- Carries the wound stator of a wheel hub motor on its fixed axle. 400 a year.
- Datum: the axle's 25 mm shoulder; z runs outward.
- Axle: 17.05 mm seat; key 5 × 5 × 10 from z 0.5 to 10.5, standing 2 mm proud.
- Stator: bore 79 mm, from z −8.5 to 15.5, with a 3 mm keyway opposite the axle's key. The key is 3 × 3 × 16; it sets the stator's angle to the sensors.
- Torque: 13 N m peak. The winding gives off 40 W at the rated load.
- Sensor board: flat on the spider at z −13.5, two M3 screws at radius 37, 42 degrees either side of the stator key.
- Turning parts: a boss of radius 25 reaches in to z −9; a bearing starts at z 12.
- Three 2.2 mm phase wires pass from the axle, behind the shoulder, to the winding's outer end.

The spider passes torque inward and should lead heat the same way, so I turn it from 6061-T6. It stays bare, inside a sealed wheel.

It is a cup. Its hollow, 68 mm across, leaves 9 mm all round the turning boss. A 4 mm web joins rim and hub, and the hub is 11.6 mm long, which stops it short of the bearing.

The stator presses onto a 79.08 mm seat against a lip 2 mm high. The back of the lip is the sensor board's face, with its two M3 threads. A 3 mm keyseat fixes the angle between them.

The bore is 17.00 mm, a 0.05 mm press on the axle, with a broached keyway. If the key took all 13 N m, it would press 1,530 N on about 10 mm² of aluminium, or 153 MPa. That holds, and the press fit takes a share.

Six 16 mm holes in the web let the phase wires through and save weight.

The part in CadQuery (millimetres):

```python
"""Stator spider. Z runs outward, and the axle's shoulder is at z = -5: add 5 for the brief's z."""

from math import cos, radians, sin, tan
import cadquery as cq

PITCH = {3: 0.5, 4: 0.7, 5: 0.8}
DRILL_POINT = 140
BOTH = (1, -1)
AXLE_SEAT_D = 17
KEY_W = 5
KEY_WAY = 2.3
STATOR_KEY_W = 3
STATOR_KEY_L = 16
STATOR_KEY_SEAT = 1.8
SPIDER_BACK, SPIDER_WEB, SPIDER_FLOOR, SPIDER_HUB, SPIDER_CUP_R, SPIDER_LIP_R, SPIDER_RECESS = -18.5, -5, -1, 6.6, 34, 41.5, (12.5, 36)
STATOR_BORE_R = 39.5
STACK_Z = -13.5
HALL_SCREW_R = 37
HALL_SCREW_ANGLE = 42


def polar(r, angle):
    return r * cos(radians(angle)), r * sin(radians(angle))


def turned(profile):
    """A turned piece from its half section (r, z)."""
    return cq.Workplane("XZ").polyline(profile).close().revolve(360, (0, 0), (0, 1))


def tapped(size, depth):
    """The cutter for a tapped hole, upward from the origin. Threads stand at their major diameter."""
    pitch = PITCH[size]
    r = (size - pitch) / 2
    drilled = depth + 2 * pitch
    return turned([(0, 0), (size / 2, 0), (size / 2, depth), (r, depth), (r, drilled),
                   (0, drilled + r / tan(radians(DRILL_POINT / 2)))])


STATOR_SEAT_R = STATOR_BORE_R + 0.04
SPIDER_PROFILE = [(AXLE_SEAT_D / 2 + 0.5, SPIDER_WEB), (SPIDER_CUP_R, SPIDER_WEB), (SPIDER_CUP_R, SPIDER_BACK), (SPIDER_LIP_R, SPIDER_BACK), (SPIDER_LIP_R, STACK_Z),
                  (STATOR_SEAT_R, STACK_Z), (STATOR_SEAT_R, SPIDER_HUB - 1), (STATOR_BORE_R - 0.4, SPIDER_HUB), (AXLE_SEAT_D / 2, SPIDER_HUB), (AXLE_SEAT_D / 2, SPIDER_WEB + 0.5)]
SPIDER_WINDOW_R = 23
HALL_SCREWS = [polar(HALL_SCREW_R, 90 + s * HALL_SCREW_ANGLE) for s in BOTH]
STATOR_KEY_Z, STATOR_KEY_FLOOR, STATOR_KEYSEAT_W = SPIDER_HUB - 1.5 - STATOR_KEY_L / 2, STATOR_BORE_R - STATOR_KEY_SEAT, STATOR_KEY_W - 0.03  # P9

recess = (
    cq.Workplane("XY", origin=(0, 0, SPIDER_FLOOR))
    .circle(SPIDER_RECESS[1])
    .circle(SPIDER_RECESS[0])
    .extrude(SPIDER_HUB - SPIDER_FLOOR)
)
windows = (
    cq.Workplane("XY", origin=(0, 0, SPIDER_WEB))
    .polarArray(SPIDER_WINDOW_R, 90, 360, 6)
    .circle(16 / 2)
    .extrude(SPIDER_FLOOR - SPIDER_WEB)
)
keyway = (
    cq.Workplane("XY", origin=(0, 0, SPIDER_WEB))
    .moveTo(-KEY_W / 2, 0)
    .lineTo(-KEY_W / 2, -AXLE_SEAT_D / 2 - KEY_WAY)
    .lineTo(KEY_W / 2, -AXLE_SEAT_D / 2 - KEY_WAY)
    .lineTo(KEY_W / 2, 0)
    .close()
    .extrude(SPIDER_HUB - SPIDER_WEB)
)
stator_keyseat = (
    cq.Workplane(cq.Plane((0, STATOR_KEY_FLOOR, STATOR_KEY_Z), (0, 0, 1), (0, 1, 0)))
    .slot2D(STATOR_KEY_L, STATOR_KEYSEAT_W)
    .extrude(STATOR_KEY_W)
)

spider = turned(SPIDER_PROFILE).cut(recess).cut(windows)
for x, y in HALL_SCREWS:
    spider = spider.cut(tapped(3, 5.6).translate((x, y, SPIDER_BACK)))
spider = spider.cut(keyway).cut(stator_keyseat)

result = spider
```
